A 15 kg battery lies on the floor plate of a mobile robot and must not shift when the robot brakes or crosses a sill. Datum: the floor plate's top under the battery's middle.

- Battery: 200 wide, 300 long, 180 high. It rests on two foam pads, 30 × 260, at 82 to each side, 5 thick under load. It is clamped from above by another part.
- Floor plate: M6 threads at ±55, 80 behind and 120 ahead.
- Posts, 12 across, stand 110 to each side, 66 ahead.
- The battery is lowered in from above.
- Loads: 300 N down on a bump, 50 N sideways in braking.
- The robot's total mass is limited, so spare metal should go.
- Damp air is possible; 200 a year.

The posts leave 104 mm to each side of the middle. A folded tray of 1.5 mm steel with 0.5 mm of play round the battery reaches 102 mm, so it fits with 2 mm to spare. DC01 folds easily and is zinc-plated against damp.

Four lips, 20 mm high, are folded up from the floor. The battery stands 5 mm up on its pads, so the lips hold its lowest 13.5 mm, ample for 50 N. The corners stay open and need no welding.

The floor is screwed down through four 6.6 mm holes. Button heads are 3.3 mm high and stay 1.7 mm below the battery. They sit between the pads and the middle.

The floor plate carries the weight beneath the pads, so the tray's middle does no work. An 80 × 220 mm opening there saves 0.2 kg.

The part in build123d (millimetres):

```python
"""Battery tray."""

from build123d import *

SIDES = (1, -1)  # right, left
CLEAR = {3: 3.4, 4: 4.5, 5: 5.5, 6: 6.6, 8: 9}  # clearance holes, ISO 273 medium
SHEET_T = 1.5
BATTERY, BATTERY_Y = (200, 300, 180), -85
PAN_LIP, PAN_SCREWS = 20, [(s * 55, y) for s in SIDES for y in (-165, 35)]


def folded(t, *corners):
    """Section of a strip of thickness t along a centre line, with inside radii of t."""
    with BuildSketch() as section:
        with BuildLine():
            FilletPolyline(*corners, radius=1.5 * t)
        trace(line_width=t)
    return section.sketch


def pan(width, length, height, t=SHEET_T):
    """An open box of that inside width and length, its four walls folded up from a floor on z = 0; the height includes the floor."""
    with BuildPart() as box:
        for plane, across, along in ((Plane.XZ, width, length), (Plane.YZ, length, width)):
            wall = (across + t) / 2
            with BuildSketch(plane):
                add(folded(t, (-wall, height), (-wall, t / 2), (wall, t / 2), (wall, height)))
            extrude(amount=along / 2 - 2 * t, both=True)
    return box.part


with BuildPart() as tray:
    add(pan(BATTERY[0] + 1, BATTERY[1] + 1, PAN_LIP))
    with BuildSketch():
        with Locations(*[(x, y - BATTERY_Y) for x, y in PAN_SCREWS]):
            Circle(CLEAR[6] / 2)
        RectangleRounded(80, 220, 10)
    extrude(amount=SHEET_T, mode=Mode.SUBTRACT)

result = tray.part
```
